We need one pivot to serve several small sheet levers in a plug-in motor starter, in its breaker and its overload relay. Each pivot joins a lever to the plate that carries it. The lever is 1.5 mm thick with a 5.1 mm hole, and its eye is 9 mm across. The plate is 1.5 mm thick with a 4 mm hole.

The lever must swing freely with about 0.2 mm of play on each face, and must never come off. There is 3.1 mm of room from the plate's face on the lever's side, and 1 mm beyond its far face.

The worst load is about 150 N from a sprung linkage on a pair of these pivots, so 75 N each, square to the axis. They run in molybdenum disulphide grease inside closed cases. Each unit takes five, and we build 3,000 units a year.

The lever must stay loose while the joint to its plate is permanent, so the pivot is a rivet with a shoulder. The shoulder seats on the plate, and closing the tail cannot pinch the lever.

The shoulder is 5 mm in diameter and 1.9 mm long: 1.5 mm of lever plus 0.2 mm on each face. An 8 mm head, 1 mm thick, keeps the lever on. Shoulder and head take 2.9 mm of the 3.1 mm available. The 4 mm shank fills the plate's hole, and its tail is upset to 5.5 mm across and 0.8 mm high, inside the 1 mm beyond the plate.

Strength does not decide these sizes. The shank sees 75 / 12.6 = 6.0 MPa in shear, and the lever bears on the shoulder with 75 / (5 × 1.5) = 10 MPa.

At 15,000 a year the rivet is cold-headed from C10C, a soft steel that also lets the tail be upset without cracking. It is zinc-plated.

The part in build123d (millimetres):

```python
"""Shoulder rivet. Z = 0 is the shoulder's seat on the plate that it is set in."""

from build123d import *

THIN = 1.5
PLAY = 0.2
RIVET_HEAD, RIVET_SHOULDER, RIVET_SHANK, RIVET_SET = (8, 1), 5, 4, (5.5, 0.8)


def outline(*corners):
    """A polygon; a corner (u, v, radius) is rounded."""
    if sum(a[0] * b[1] - a[1] * b[0] for a, b in zip(corners, corners[1:] + corners[:1])) < 0:
        corners = corners[::-1]
    with BuildSketch() as sketch:
        Polygon(*[corner[:2] for corner in corners], align=None)
        for u, v, *radius in corners:
            if radius and radius[0]:
                fillet(sketch.vertices().sort_by_distance((u, v, 0))[0], radius[0])
    return sketch.sketch


def spun(*corners):
    """Revolves a half section of (radius, z) corners about Z."""
    revolve(Plane.XZ * outline(*corners), Axis.Z)


def rivet_section(lever, plate, upset):
    """For a lever and a plate of these thicknesses, with its tail upset to a head, or still straight."""
    (across, high), (set_d, set_h), neck, shank = RIVET_HEAD, RIVET_SET, lever + 2 * PLAY, RIVET_SHANK / 2
    end = -plate - set_h * (1 if upset else (set_d / RIVET_SHANK) ** 2)
    tail = [(set_d / 2, end), (set_d / 2, -plate), (shank, -plate)] if upset else [(shank, end)]
    return [(0, end), *tail, (shank, 0), (RIVET_SHOULDER / 2, 0), (RIVET_SHOULDER / 2, neck), (across / 2, neck), (across / 2, neck + high - 0.4), (across / 2 - 0.6, neck + high), (0, neck + high)]


upset = True

with BuildPart() as rivet:
    spun(*rivet_section(THIN, THIN, upset))

result = rivet.part
```
